- Roof of a camera buggy's electronics tub. It carries the controls and sheds rain.
- Datum: centre of its top; x across, y rearward, in mm.
- Two cross walls, 8 thick at y ±236, hold it by M4 threads at x ±70 and ±105. Their tops are level to x ±121, then fall about 41°.
- Side rails lie from x ±138 to ±152, with their tops 20 below the datum.
- Press-in M3 standoffs (4.2 holes): (-27, -206), (47, -206), (-27, -168), (47, -168), (±100, -221), (±100, -151), (21, 168), (103, 168).
- Grommets for 25 holes: (102, 212), (78, -187), (104, 114).
- A 22 mm switch at (-40, 150) and a 16 mm stop button at (-88, 208).
- A hand leans on mid-span with 50 N.
- 40 a year.

The sheet spans 464 between the walls, and a hand presses in the middle. Flat 1.2 sheet would have a second moment of only 35 mm⁴. I fold both long edges down by 40° with legs of 26, which raises it to about 5,600 mm⁴; as a beam it then gives 0.3 mm under 50 N. Between the folds the flat also dishes under the hand: as a plate of 244 x 464 resting on its edges, by at most 0.18 x 50 x 244² / (70,000 x 1.2³) = 4.4 mm. That sum leaves out stretching, which stiffens the sheet once it dishes by more than half its thickness, so it really gives clearly less. Under a palm 60 wide the stress is about 50 MPa against a yield of 190, so it springs back, and only loose cables lie that close below. The slope follows the corners of the walls and leads rain outward. The skirts end at x ±144, over the rails and 1.6 above them, so the deck lifts off without touching the rails.

Every hole lies in the flat part, so the laser cuts them all before bending, and two bends finish the shape. 5052-H32 takes the inside radius of 2 without cracking. The switch hole is 22.3 and the button's 16.2, for easy entry. At 480 long it is too large to tumble, so its edges are brushed before anodising.

CAD program (FreeCAD, mm):

```python
"""Deck."""

import math

import FreeCAD as App
import Part
from FreeCAD import Vector

TUB_Y = 240
WALL_T = 8
SHEET = 1.2
WALL_Y = TUB_Y - WALL_T / 2
DECK_X = 122
DECK_SLOPE = 40
DECK_SKIRT = 26
SHEET_R = 2
DECK_SCREWS = (-105, -70, 70, 105)
CONTROLLER_AT, CONTROLLER_SCREWS = (62, 168), (-41, 41)
SWITCH_AT = (-40, 150)
STOP_AT = (-88, 208)
BOARD_AT = (10, -187)
GROMMETS = {"motor": (102, 212), "board": (78, -187), "supply": (104, 114)}
GROMMET_D = 25
BOARD_SCREWS = [(x, y) for x in (-37, 37) for y in (-19, 19)]
HOOD_Y = -203
HOOD_SCREWS = [(x, y) for x in (-100, 100) for y in (-18, 52)]
CLEAR = {2.5: 2.9, 3: 3.4, 4: 4.5, 5: 5.5, 6: 6.6, 10: 11}


def polar(r, angle, about=(0, 0)):
    return about[0] + r * math.cos(math.radians(angle)), about[1] + r * math.sin(math.radians(angle))


def both(half):
    """A symmetric outline from its right half."""
    return [*half, *[(-p[0], *p[1:]) for p in half[::-1]]]


def disc(d, start, end, at=(0, 0)):
    return Part.makeCylinder(d / 2, end - start, Vector(*at, start))


def folded(half, leg, angle, r, t, y):
    """The section of a sheet with both edges folded down: outside at z = 0, flat to 'half', then a bend and a straight leg."""
    centre = (half, -r - t)
    outer = [polar(r + t, a, centre) for a in (90, 90 - angle / 2, 90 - angle)]
    inner = [polar(r, a, centre) for a in (90 - angle, 90 - angle / 2, 90)]
    tips = [polar(leg, -angle, outer[-1]), polar(leg, -angle, inner[0])]
    p = [Vector(x, y, z) for x, z in both([*outer, *tips, *inner])]
    edges = []
    for i in (0, 8):
        edges += [
            Part.Arc(p[i], p[i + 1], p[i + 2]).toShape(),
            Part.LineSegment(p[i + 2], p[i + 3]).toShape(),
            Part.LineSegment(p[i + 3], p[i + 4]).toShape(),
            Part.LineSegment(p[i + 4], p[i + 5]).toShape(),
            Part.Arc(p[i + 5], p[i + 6], p[i + 7]).toShape(),
            Part.LineSegment(p[i + 7], p[(i + 8) % 16]).toShape(),
        ]
    return Part.Face(Part.Wire(edges))


def deck_standoffs():
    return [*[(BOARD_AT[0] + x, BOARD_AT[1] + y) for x, y in BOARD_SCREWS], *[(x, HOOD_Y + y) for x, y in HOOD_SCREWS],
            *[(CONTROLLER_AT[0] + x, CONTROLLER_AT[1]) for x in CONTROLLER_SCREWS]]


def deck_holes():
    return [*[(p, CLEAR[4]) for x in DECK_SCREWS for p in ((x, WALL_Y), (x, -WALL_Y))], *[(p, STANDOFF_D) for p in deck_standoffs()],
            *[(p, GROMMET_D) for p in GROMMETS.values()], (SWITCH_AT, 22.3), (STOP_AT, 16.2)]


STANDOFF_D = 4.2

part = folded(DECK_X, DECK_SKIRT, DECK_SLOPE, SHEET_R, SHEET, -TUB_Y).extrude(Vector(0, 2 * TUB_Y, 0))
for at, d in deck_holes():
    part = part.cut(disc(d, -2 * SHEET, SHEET, at))

result = part
Part.show(result)
```
